Behind a robot's forearm, one housing joins the elbow drive, the forearm and the three wrist motors. Datum: elbow axis; x forward, y left from the robot's middle, z up.
- Elbow reducer, from the left: face at y 45, Ø250 centring, twenty M10 on Ø272.
- Its motor, from the right: face at y -5, Ø114.3, four M12 on Ø200.
- Forearm: axis at z 225, face at x 330, Ø194 spigot, twelve M12 on Ø218.
- Wrist motors, 130 mm square, from the rear: axes at (y, z) = (-123, 158), (-123, 292) and (10, 273), faces at x 235, 235 and 219; Ø110, four M8 on Ø145.
- Their gears, up to Ø184, turn in grease on the forearm's axis between x 256 and 308. One gear's bearing, Ø32 and 9 wide, sits in the rear wall from x 244 to 253.
- Elbow stops: two buffers with M8 studs, 176 mm from the elbow axis, 75° above and 47° below forward; they meet a lug on the lower arm.
- Bolted on: a hose saddle on top at z 352, four M10; a cable plate on the left at y 130 and a motor guard on the web, two M6 each.
- 9.3 kN m peak at the elbow; sideways jerks when the robot turns.
- 3,000 a year.

So many faces at right angles, round two grease rooms, point to one cored casting; ductile iron takes the jerks. The part is a drum of 150 mm radius round the elbow axis with a gearbox in front of and above it. The gearbox is 95 mm deep, from x 235 to 330, and its rear wall, about 20 mm thick, carries the motors. The third motor sits 16 mm further back on a pad of its own.

Sideways jerks try to bend the gearbox off the drum. On the right side, three ribs 24, 20 and 16 mm thick run from the gearbox and the web below it into the drum and a collar round the elbow motor.

The drilled holes of the elbow motor's four threads end only 0.4 mm short of the reducer's grease room. A small boss behind each adds 3 mm of iron. The gear room is cast 190 mm wide, which clears the largest gear by 3 mm all round.

Two of the forearm's threads, at the lower right, break into the first wrist motor's pinion pocket, which leaves them 16 mm of iron; two above them end 0.4 mm short of the second motor's pocket. The forearm's screws must therefore be set in thread sealant, and reach only 17.5 mm into the housing, 3.5 mm short of the pinion.

The gearbox's flat outer faces run 192 mm deep from the parting at y 0, and without draft would tear the mould. They lean 1°, which adds 3.4 mm at the parting; the seats of the saddle and the grease plugs are milled back to their places. Above and below, the extra runs out within 30 mm to the left of the parting, because the lower arm swings past the gearbox's left side when the elbow folds.

The part in CadQuery (millimetres):

```python
"""Elbow housing."""

import math
import cadquery as cq

X, Y, Z = cq.Vector(1, 0, 0), cq.Vector(0, 1, 0), cq.Vector(0, 0, 1)
STOCK = 4  # machining stock on the castings
DRAFT = 1.5
LEAD_IN = 0.5  # chamfer on seats, spigots and shaft ends
SEAL_LEAD, SEAL_LEAD_ANGLE = 2, 20  # the cone of a bore that an O-ring or a lip seal enters
BOND_GAP = 0.02  # play of a seat that is set with retaining compound
DOWEL_D, DOWEL_L = 6, 16  # one pin clocks each flange
EDGE_BREAK, EDGE_RUN_OUT = 0.4, 0.5  # chamfer on the cut edges that a hand meets, and how far beside them the cutter's tip runs
PORT = 8
GLAND_H = 1.5
GLAND_W = 2.7
PITCH = {4: 0.7, 5: 0.8, 6: 1, 8: 1.25, 10: 1.5, 12: 1.75, 14: 2, 16: 2, 20: 2.5}


def evenly(count, first=0.0):
    return tuple(first + 360 * k / count for k in range(count))


class Reducer:
    def __init__(self, name, width, flange, body_d, case_circle, case_angles, case_screw):
        self.name, self.width, self.flange, self.body_d = name, width, flange, body_d
        self.case_circle, self.case_angles, self.case_screw = case_circle, case_angles, case_screw


class Servo:
    def __init__(self, name, pilot, circle, screw):
        self.name, self.pilot, self.circle, self.screw = name, pilot, circle, screw


ELBOW_OFFSET = 225
J3_RV = Reducer("cycloidal reducer 3700 N m, 185:1", 100, (55, 80), 250, 272, evenly(20), 10)
MAIN_SERVO = Servo("AC servo motor 400 V 5.5 kW, 30 N m, 90 N m peak, 4000 rpm, with 90 V brake of 40 N m, thermal protector and absolute encoder", 114.3, 200, 12)
WRIST_SERVO = Servo("AC servo motor 400 V 2.7 kW, 12 N m, 35 N m peak, 4500 rpm, with 90 V brake of 12 N m, thermal protector and absolute encoder", 110, 145, 8)
J3_RV_Y = 125
J3_MOTOR_Y = -5  # motor face
MOTOR_RECESS = (184, 184)
ELBOW_STOP_R = 176
ELBOW_STOP_Y = 21
ELBOW_STOP_ANGLES = (75, 313)
GEARBOX_REAR, GEARBOX_FRONT, GEARBOX_WALL, GEARBOX_TOP, GEARBOX_SIDE, GEARBOX_BORE = 235, 330, 18, 352, 130, 194
J6_PAD_H, J6_PAD_SIDE = 16, 128  # J6's motor stands back, so that its draw bolt clears the J5 gear
WRIST_MOTOR_X = {"J4": GEARBOX_REAR, "J5": GEARBOX_REAR, "J6": GEARBOX_REAR - J6_PAD_H}
GEARBOX = [(127, 124, 126), (127, 326, 126), (2, GEARBOX_TOP + 3.4, 20), (-192, GEARBOX_TOP, 12), (-192, 98, 12), (2, 94.6, 20)]  # top and bottom lean 1 degree from the parting at y 0
GEARBOX_ENDS = [(227.6, 0), (231.1, -200), (333.9, -200), (337.4, 0), (333.9, 200), (231.1, 200)]  # so do the cast front and rear, seen from above
J6_PAD = [(-64, -64, 20), (-10, -65.3), (64, -64, 20), (64, 64, 20), (-10, 65.3), (-64, 64, 20)]  # and the pad's flanks
ELBOW_DRUM_R, ELBOW_FACE_Y = 150, 45
J3_THREAD_BOSS = [(0, 17), (16, 17), (11, 21, 3), (0, 21)]  # in the grease room, behind each of the J3 motor's blind threads
WEB_TOP, WEB_FOOT, WEB_T, WEB_Y = (328, 110), (178, -115), 22, -110
ELBOW_WALL = [(0, -104), (*WEB_FOOT, 10), WEB_TOP, (300, 196), (150, 196, 60), (0, 130)]
ELBOW_POCKET = [(142, 80, 10), (206, 118, 30), (200, 182, 36), (146, 182, 30), (80, 152, 10)]
ELBOW_MARK, ELBOW_MARK_Y = [(196, 2, 5), (250, -2, 5), (264, 20, 5), (196, 30, 5)], 58  # the block for J3's zero mark
ELBOW_RIBS = [((-80, 109), (236, 112), 24), ((126, 50), (308, 92), 20), ((-90, -105), (172, -105), 16)]  # ends and thickness
ELBOW_COLLAR_R, RIB_Y, J4_MOTOR_ROOM = 131, -100, (-38, 78)  # the ribs step back to this y above this z
FOREARM_CIRCLE = 218
TUBE_PINION = (2, 50)
TUBE_WHEEL = (2, 90)
J6_PINION = (2, 23)
J6_WHEEL = (2, 26)
WRIST_MOTOR_ANGLES = {"J4": 208.5, "J5": 151.5, "J6": 78}  # round the forearm's axis


def facing(point, way, across=None):
    """The place at a point whose z runs along way."""
    way = way.normalized()
    across = across or (Y if abs(way.x) > 0.01 and abs(way.y) < 0.01 else Z if abs(way.x) > 0.01 else X)
    return cq.Location(cq.Plane(origin=point, xDir=across, normal=way))


def placed(place, body):
    return cq.Workplane(obj=body.val().moved(place))


def point(place, x=0, y=0, z=0):
    return cq.Vector((place * cq.Location((x, y, z))).toTuple()[0])


def way_of(place):
    return point(place, 0, 0, 1) - point(place)


def polar(radius, angle):
    return radius * math.cos(math.radians(angle)), radius * math.sin(math.radians(angle))


def circle_of(place, diameter, angles, z=0):
    return [point(place, *polar(diameter / 2, a), z) for a in angles]


def oblong(u0, u1, v0, v1, radius=0):
    (u0, u1), (v0, v1) = sorted((u0, u1)), sorted((v0, v1))
    return [(u0, v0, radius), (u1, v0, radius), (u1, v1, radius), (u0, v1, radius)]


def centred(width, height, radius=0, u=0, v=0):
    return oblong(u - width / 2, u + width / 2, v - height / 2, v + height / 2, radius)


def outline(corners, plane="XY"):
    """A closed, counterclockwise wire through (u, v) or (u, v, corner radius)."""
    if sum(a[0] * b[1] - b[0] * a[1] for a, b in zip(corners, corners[1:] + corners[:1])) < 0:
        corners = corners[::-1]
    path = cq.Workplane(plane)
    for k, (u, v, *radius) in enumerate(corners):
        go = path.lineTo if k else path.moveTo
        if not any(radius):
            path = go(u, v)
            continue
        r, corner = radius[0], cq.Vector(u, v)
        before = (cq.Vector(*corners[k - 1][:2]) - corner).normalized()
        after = (cq.Vector(*corners[(k + 1) % len(corners)][:2]) - corner).normalized()
        half = before.getAngle(after) / 2
        start = corner + before * (r / math.tan(half))
        middle = corner + (before + after).normalized() * (r / math.sin(half) - r)
        end = corner + after * (r / math.tan(half))
        path = go(start.x, start.y)
        path = path.threePointArc((middle.x, middle.y), (end.x, end.y))
    return path.close()


def turned(profile, way=Z, through=(0, 0, 0)):
    """A profile of (radius, height) revolved about an axis."""
    body = outline(profile, "XZ").revolve(360, (0, 0, 0), (0, 1, 0))
    return placed(facing(through, way), body)


def sleeve(bore, outside, z0, z1, way=Z, through=(0, 0, 0)):
    return turned(oblong(bore / 2, outside / 2, z0, z1), way, through)


def block(corners, axis, start, end, draft=0, edge=0):
    """An outline in (y, z), (x, z) or (x, y), drawn along that axis from start to end, with draft and a rounded far edge."""
    along = {"x": X, "y": Y, "z": Z}[axis]
    sense = math.copysign(1, end - start)
    flip = -sense if axis == "y" else sense
    body = outline([(u, flip * v, *radius) for u, v, *radius in corners]).extrude(abs(end - start), taper=draft)
    if edge:
        body = body.faces(">Z").edges().fillet(edge)
    return placed(facing(along * start, along * sense), body)


class Cut:
    def __init__(self, kind, name, way, spots, d, depth, sealed=False):
        self.kind, self.name, self.way, self.spots = kind, name, way, spots
        self.d, self.depth, self.sealed = d, depth, sealed


def lead_in(sealed):
    """The width and the length of a bore's chamfer."""
    return (SEAL_LEAD * math.tan(math.radians(SEAL_LEAD_ANGLE)), SEAL_LEAD) if sealed else (LEAD_IN, LEAD_IN)


def faced(name, way, spots, d, high=STOCK + 1):
    return Cut("face", name, way, spots, d, high)


def tapped(name, way, spots, screw, depth):
    return Cut("tap", name, way, spots, screw, depth)


def reamed(name, way, *spots):
    return Cut("ream", name, way, spots, DOWEL_D, DOWEL_L / 2 + 2)


def broken(name, way, spots, rim, size=EDGE_BREAK):
    """A chamfer round a face; rim is a diameter or the corners of an outline."""
    return Cut("edge", name, way, spots, rim, size)


def drill_point(d):
    return d / 2 / math.tan(math.radians(59))


def edge_room(cut):
    high = cut.depth + EDGE_RUN_OUT
    if isinstance(cut.d, list):
        rim = outline(cut.d).offset2D(EDGE_RUN_OUT, "intersection")
    else:
        rim = cq.Workplane("XY").circle(cut.d / 2 + EDGE_RUN_OUT)
    body = rim.extrude(2 * high)
    return body.cut(body.faces(">Z").edges().chamfer(high)).translate((0, 0, -2 * high))


def cutter(cut):
    """The room that one spot of a feature takes."""
    if cut.kind == "pad":
        return block(centred(*cut.d, 10), "z", 0, cut.depth)
    if cut.kind == "edge":
        return edge_room(cut)
    r, h = cut.d / 2, cut.depth
    if cut.kind == "face":
        return sleeve(0, cut.d, 0, h)
    if cut.kind == "bore":
        wide, long = lead_in(cut.sealed)
        return turned([(0, -h), (r, -h), (r, -long), (r + wide, 0), (0, 0)])
    if cut.kind == "tap":
        core, deep = cut.d - PITCH[cut.d], h + 2 * PITCH[cut.d]
        return turned([(0, -deep - drill_point(core)), (core / 2, -deep), (core / 2, -h), (r, -h), (r, 1), (0, 1)])
    return turned([(0, -h - drill_point(cut.d)), (r, -h), (r, 1), (0, 1)])


def machine(body, cuts):
    """Takes the features from a part."""
    for last in (False, True):
        rooms = [cutter(cut).val().moved(facing(spot, cut.way)) for cut in cuts if (cut.kind in ("drill", "tap", "edge")) == last for spot in cut.spots]
        body = body.cut(cq.Workplane("XY").newObject(rooms))
    return body


def case_seat(joint, rv, place, rim, engaged=2):
    """Face, pilot bore and screw ring for a reducer's case; engaged is in screw diameters."""
    way, z = -way_of(place), rv.flange[1]
    return [faced(f"{joint} case face", way, [point(place, 0, 0, z)], rim),
            Cut("bore", f"{joint} case pilot", way, [point(place, 0, 0, z)], rv.body_d, rv.width - z + 1, sealed=True),
            tapped(f"{joint} case screws", way, circle_of(place, rv.case_circle, rv.case_angles, z), rv.case_screw, engaged * rv.case_screw + 2)]


def dowel_hole(rv, place):
    """Between the last screw and the first of a reducer's case."""
    angle = (rv.case_angles[0] + rv.case_angles[-1]) / 2 + 180
    return reamed("case dowel", -way_of(place), *circle_of(place, rv.case_circle, [angle], rv.flange[1]))


def motor_seat(joint, servo, place):
    """O-ring seat, pilot bore and four blind threads for a motor."""
    way = -way_of(place)
    return [faced(f"{joint} motor O-ring seat", way, [point(place, 0, 0, GLAND_H)], servo.pilot + 2 * GLAND_W, GLAND_H),
            Cut("bore", f"{joint} motor pilot", way, [point(place, 0, 0, GLAND_H)], servo.pilot, 6 - GLAND_H),
            tapped(f"{joint} motor screws", way, circle_of(place, servo.circle, evenly(4, 45)), servo.screw, servo.screw + 4)]


def centre_distance(a, b):
    return a[0] * (a[1] + b[1]) / 2


J3_RV_AT = facing((0, J3_RV_Y, 0), -Y)
ROLL_AXIS = facing((0, 0, ELBOW_OFFSET), X)  # its z is the forearm's x
WRIST_PAIRS = {"J4": (TUBE_PINION, TUBE_WHEEL), "J5": (TUBE_PINION, TUBE_WHEEL), "J6": (J6_PINION, J6_WHEEL)}
MOTOR_AT = {"J3": facing((0, J3_MOTOR_Y, 0), Y, X),
            **{j: ROLL_AXIS * cq.Location((*polar(centre_distance(*WRIST_PAIRS[j]), a), WRIST_MOTOR_X[j])) for j, a in WRIST_MOTOR_ANGLES.items()}}
J3_ZERO = (146, -80)
WEB_DOWN = cq.Vector(WEB_FOOT[0] - WEB_TOP[0], 0, WEB_FOOT[1] - WEB_TOP[1]).normalized()
WEB_SQUARE = Y.cross(-WEB_DOWN)
WEB_OUT = (WEB_SQUARE - Y * math.tan(math.radians(DRAFT))).normalized()
WEB_AT = facing((WEB_TOP[0], 0, WEB_TOP[1]), WEB_OUT, WEB_DOWN)  # the web's drafted front face


def stop_block(root, start, end, draft=0):
    return block([(root, 0), (22, 0, 3), (22, -30, 10), (root, -66)], "y", start, end, draft)


GEARBOX_FLOOR = GEARBOX_REAR + GEARBOX_WALL
GEARBOX_PORTS = [point(ROLL_AXIS, u, v, GEARBOX_REAR) for u, v in ((68, -42), (-30, -34), (-32, -70))]
J3_PORTS = circle_of(MOTOR_AT["J3"], 218, (0, 180))
GUARD_HOLES = [(s, WEB_Y + 16) for s in (150, 245)]
GUARD_SCREWS = [point(WEB_AT, *p, 0) for p in GUARD_HOLES]
WEB_SPARES = [(254, -20), (254, 12)]
WEB_HOLES = [(207, -2), (78, 11)]
WEB_SPARE_SCREWS = [point(WEB_AT, *p, 0) for p in WEB_SPARES]
SADDLE_SCREWS = [(x, y, GEARBOX_TOP) for x in (262, 308) for y in (-42, -12)]
SIDE_PLATE_SCREWS = [(x, GEARBOX_SIDE, 268) for x in (252, 282)]
ELBOW_STOPS = [(cq.Location((0, 0, 0), (0, 1, 0), -a) * cq.Location((ELBOW_STOP_R, 0, 0)), side) for a, side in zip(ELBOW_STOP_ANGLES, (1, -1))]
ELBOW_STOP_AT = [at * cq.Location((0, 0, 0), (1, 0, 0), -side * DRAFT) * facing(Y * ELBOW_STOP_Y, Z * side) for at, side in ELBOW_STOPS]
ELBOW_JIG = [*[tapped("buffer stud", way_of(at), [point(at)], 8, 18) for at in ELBOW_STOP_AT],
             tapped("gearbox grease ports", -X, [p - X * STOCK for p in GEARBOX_PORTS], PORT, 27),
             tapped("J3 grease ports", -Y, [p - Y * STOCK for p in J3_PORTS], PORT, 33),
             tapped("guard screws and spare threads", WEB_OUT, GUARD_SCREWS + WEB_SPARE_SCREWS, 6, 11),
             Cut("drill", "fixture holes", WEB_OUT, [point(WEB_AT, *p, 0) for p in WEB_HOLES], 24, 8),
             tapped("saddle screws", Z, SADDLE_SCREWS, 10, 18),
             tapped("side plate screws", Y, SIDE_PLATE_SCREWS, 6, 12)]
FOREARM_DOWEL = point(ROLL_AXIS, 0, -FOREARM_CIRCLE / 2, GEARBOX_FRONT)
ELBOW_PINS = [dowel_hole(J3_RV, J3_RV_AT), reamed("forearm dowel", X, FOREARM_DOWEL), Cut("ream", "J3 mastering hole", Y, [(J3_ZERO[0], ELBOW_FACE_Y - 1, J3_ZERO[1])], DOWEL_D, ELBOW_FACE_Y + 1)]
PINION_POCKETS = {"J4": (109, 76), "J5": (109, 58), "J6": (56, 24 + J6_PAD_H)}  # across and deep
ELBOW_CUTS = [*case_seat("J3", J3_RV, J3_RV_AT, 2 * ELBOW_DRUM_R + 6),
              Cut("pad", "J3 motor face", -Y, [point(MOTOR_AT["J3"])], MOTOR_RECESS, STOCK + 1),
              *motor_seat("J3", MAIN_SERVO, MOTOR_AT["J3"]),
              Cut("pad", "forearm face", X, [(GEARBOX_FRONT, -32, 222)], (330, 290), 2 * STOCK),
              Cut("bore", "forearm pilot", X, [point(ROLL_AXIS, 0, 0, GEARBOX_FRONT)], GEARBOX_BORE, 8),
              tapped("forearm screws", X, circle_of(ROLL_AXIS, FOREARM_CIRCLE, evenly(12, 15), GEARBOX_FRONT), 12, 27),
              faced("floor under the J6 gear", X, [point(ROLL_AXIS, 0, 0, GEARBOX_FLOOR)], 64, high=3),
              Cut("bore", "J6 gear bearing seat", X, [point(ROLL_AXIS, 0, 0, GEARBOX_FLOOR)], 32 + BOND_GAP, 9),
              faced("relief under the inner ring", X, [point(ROLL_AXIS, 0, 0, GEARBOX_FLOOR - 10)], 26, high=2),
              Cut("pad", "J4 and J5 motor face", -X, [(GEARBOX_REAR, -126, ELBOW_OFFSET)], (141, 270), 2 * STOCK),
              Cut("pad", "J6 motor face", -X, [point(MOTOR_AT["J6"])], (J6_PAD_SIDE + 10, J6_PAD_SIDE + 10), 2 * STOCK),
              Cut("pad", "saddle seat", Z, [(282, 0, GEARBOX_TOP)], (150, 132), STOCK + 1),
              faced("gearbox grease plug seats", -X, [p - X * STOCK for p in GEARBOX_PORTS], 22),
              *[cut for j in WRIST_PAIRS for cut in motor_seat(j, WRIST_SERVO, MOTOR_AT[j])],
              *[faced(f"{j} pinion pocket", -X, [point(MOTOR_AT[j], 0, 0, deep)], d, deep - 5) for j, (d, deep) in PINION_POCKETS.items()],
              broken("J3 case face", Y, [Y * ELBOW_FACE_Y], 2 * ELBOW_DRUM_R - 1.6),  # the drum has draft
              broken("forearm face", X, [X * GEARBOX_FRONT], GEARBOX)]


def elbow_ribs():
    lean = -RIB_Y * math.tan(math.radians(DRAFT))
    (y, z), r = J4_MOTOR_ROOM, ELBOW_DRUM_R + 1
    collar = turned([(ELBOW_COLLAR_R, 0), (ELBOW_COLLAR_R + lean, RIB_Y), (r - lean, RIB_Y), (r, 0)], Y)
    ribs = collar.intersect(block(oblong(0, r, -106, 106), "y", 0, RIB_Y))
    for start, end, thick in ELBOW_RIBS:
        start, end = cq.Vector(start), cq.Vector(end)
        side = Z.cross(end - start).normalized() * (thick / 2)
        corners = [spot.toTuple()[:2] for spot in (start - side, end - side, end + side, start + side)]
        ribs = ribs.union(block(corners, "y", 0, RIB_Y, DRAFT))
    return (
        ribs
        .cut(block([(y, z, 20), (y, r), (RIB_Y - 1, r), (RIB_Y - 1, z - 3)], "x", -r, GEARBOX_REAR - 90))
        .cut(block(oblong(y, RIB_Y - 1, z + 16, r), "x", 0, GEARBOX_REAR + 2))
        .cut(block([(-92, -10), (80, RIB_Y - 1), (-92, RIB_Y - 1)], "z", -r, r))  # they run out toward the rear
    )


def elbow_skin():
    back, ends = -WEB_SQUARE * WEB_T, block(GEARBOX_ENDS, "z", 80, 370)
    web = [WEB_TOP, (*WEB_FOOT, 6), (WEB_FOOT[0] + back.x, WEB_FOOT[1] + back.z, 6), (WEB_TOP[0] + back.x, WEB_TOP[1] + back.z)]
    j6_pad = placed(MOTOR_AT["J6"], block(J6_PAD, "z", -2 * STOCK, J6_PAD_H))
    housing = (
        block(GEARBOX, "x", GEARBOX_REAR - 2 * STOCK, GEARBOX_FRONT + 2 * STOCK).intersect(ends)
        .union(j6_pad.intersect(ends.translate((-J6_PAD_H, 0, 0))))
        .union(turned([(0, J3_MOTOR_Y - STOCK), (ELBOW_DRUM_R, J3_MOTOR_Y - STOCK, 5), (ELBOW_DRUM_R + 1, 0), (ELBOW_DRUM_R - 1, ELBOW_FACE_Y + STOCK), (0, ELBOW_FACE_Y + STOCK)], Y))
        .union(block(ELBOW_WALL, "y", 0, ELBOW_FACE_Y - 1, DRAFT))
        .union(block(web, "y", 0, WEB_Y, DRAFT))
        .union(elbow_ribs())
        .union(block(oblong(GEARBOX_REAR + 1, GEARBOX_FRONT - 8, 208, 290, 8), "y", 80, GEARBOX_SIDE, DRAFT, 4))  # pad for the side plate
    )
    for at, side in ELBOW_STOPS:
        housing = housing.union(placed(at * facing((0, 0, 0), Z * side), stop_block(-36, 0, 2 * side * ELBOW_STOP_Y, DRAFT)))
    housing = (
        housing
        .union(block(ELBOW_MARK, "y", ELBOW_FACE_Y - 2, ELBOW_MARK_Y, DRAFT, 2))
        .cut(block(ELBOW_POCKET, "y", ELBOW_FACE_Y, 16, 3))
        .cut(turned([(0, 18), (120, 18, 3), (122, 60), (0, 60)], Y))
    )
    for spot in circle_of(MOTOR_AT["J3"], MAIN_SERVO.circle, evenly(4, 45), -J3_MOTOR_Y):
        housing = housing.union(turned(J3_THREAD_BOSS, Y, spot))
    return housing


def elbow_rooms():
    room = placed(ROLL_AXIS, turned([(0, GEARBOX_FLOOR + 1.8), (95, GEARBOX_FLOOR + 1.8, 5), (95, 360), (0, 360)]))
    for j, (d, deep) in PINION_POCKETS.items():
        room = room.union(placed(MOTOR_AT[j], turned([(0, -30), (d / 2 - STOCK, -30), (d / 2 - STOCK, deep + 3, 3), (0, deep + 3)])))
    return room, sleeve(0, 100, -40, 60, Y)


housing = elbow_skin()
for room in elbow_rooms():
    housing = housing.cut(room)

result = machine(housing, ELBOW_JIG + ELBOW_CUTS + ELBOW_PINS)
```
